Design the foil cutter for a folding corkscrew. It swings 180° out of the back of the handle's head.

Datum: its pivot, a 2.8 mm rivet; distances run toward the tail, and down, toward the handle's back. Two flanges leave it a gap of 1.5 mm, and wave washers outside the head press them against it. A flat spring pad, 3.9 mm wide, bears on the hub with 60 N. Its face lies 3.5 mm above the pivot, rises 30° toward the head and ends 4.1 mm past the pivot along that slope. It must hold the blade shut and open, and its end can take the cutting load.

Shut, the edge must hide between walls that reach at least 8 mm down. Stay 5 mm or more below the pivot from 10 mm tailward on, where the spring moves. From 30.7 mm tailward there is a floor, 10 mm down. A fingernail has to get hold of it. Wet use; 300,000 wanted yearly.

The 1.5 mm gap is a stock strip thickness, so the knife is blanked from 420 strip as rolled and hardened to 52 HRC.

The hub is a round of 4.1 mm radius with two opposite flats at 3.5 mm, set at the pad's 30°: one for shut, one for open. Each holds 60 × 2.1 = 126 N mm, about 4 N at the tip. That is a detent, not a lock. Shut, a kick lengthens the flat along the pad. Open, a shoulder butts on the pad's end, so cutting presses the blade against a solid stop.

The edge runs 6 mm below the pivot, clear of the spring and inside the walls. The blade ends 31 mm out, and its back curves up at the tip to pass the floor. The back stands proud of the walls, with a nail nick 0.4 mm deep.

Nine ground serrations at 2 mm pitch, bevelled 25° from one side, bite into foil.

The part in CadQuery (millimetres):

```python
"""Knife, shut. The pivot is the origin; the tail lies toward -X and the handle's back toward -Y."""

from math import cos, radians, sin, tan
import cadquery as cq

HOLE_D = 2.9
CAM_R, CAM_FLAT = 4.1, 3.5  # the hub is a round with detent flats
PAD_SLOPE = 30
PAD_END = 4.1
BLADE_T = 1.5
KICK = [(-7.6, CAM_FLAT, 0.8), (0, CAM_FLAT, 0)]  # shut, it lies against the spring's pad
KNIFE_SHOULDER = [(0, -CAM_FLAT, 0), (-2.2, -CAM_FLAT, 0), (-PAD_END, -2.1, 0.75), (-PAD_END, -8.5, 1)]  # open, it butts on the pad's end
EDGE_Z, BEVEL, TEETH, TOOTH_PITCH, FIRST_TOOTH, GULLET_R, GULLET_DEPTH = -6, 25, 9, 2, -12.4, 1.3, 0.55
GULLETS = [(FIRST_TOOTH - i * TOOTH_PITCH, EDGE_Z + GULLET_R - GULLET_DEPTH) for i in range(TEETH)]
BLADE = [(0.7, -11.1, 0.8), (-24.8, -14.1, 13), (-31.1, EDGE_Z, 0.6), (-7, EDGE_Z, 1)]
NICK, NICK_R, NICK_DEPTH, NICK_W = (-19.5, -12.1), 20, 0.4, 1.5  # nail nick in the far face


def outline(corners):
    """A plate through corners (x, y, radius)."""
    plate = cq.Workplane("XY").polyline([c[:2] for c in corners]).close().extrude(BLADE_T / 2, both=True)
    for x, y, radius in corners:
        if radius > 0:
            plate = plate.edges(cq.selectors.NearestToPointSelector((x, y, 0))).fillet(radius)
    return plate


def on_pad(along, up):
    c, s = cos(radians(PAD_SLOPE)), sin(radians(PAD_SLOPE))
    return along * c - up * s, along * s + up * c


def knife_blank():
    flats = (  # detent flats: shut and open
        cq.Workplane("XY")
        .transformed(rotate=(0, 0, PAD_SLOPE))
        .rect(3 * CAM_R, 2 * CAM_FLAT)
        .extrude(BLADE_T / 2, both=True)
    )
    hub = cq.Workplane("XY").circle(CAM_R).extrude(BLADE_T / 2, both=True).intersect(flats)
    return hub.union(outline(BLADE + [(*on_pad(along, up), radius) for along, up, radius in KICK + KNIFE_SHOULDER]))


knife = knife_blank().faces(">Z").workplane(origin=(0, 0, 0)).hole(HOLE_D)

for x, y in GULLETS:  # serrations, bevelled from the far side
    gullet = cq.Solid.makeCone(
        GULLET_R + BLADE_T / tan(radians(BEVEL)), GULLET_R, BLADE_T, pnt=cq.Vector(x, y, -BLADE_T / 2)
    )
    knife = knife.cut(cq.Workplane(obj=gullet))

nick = (
    cq.Workplane("XZ", origin=(*NICK, NICK_DEPTH - NICK_R - BLADE_T / 2))
    .circle(NICK_R)
    .extrude(-NICK_W)
)
knife = knife.cut(nick)

result = knife
```
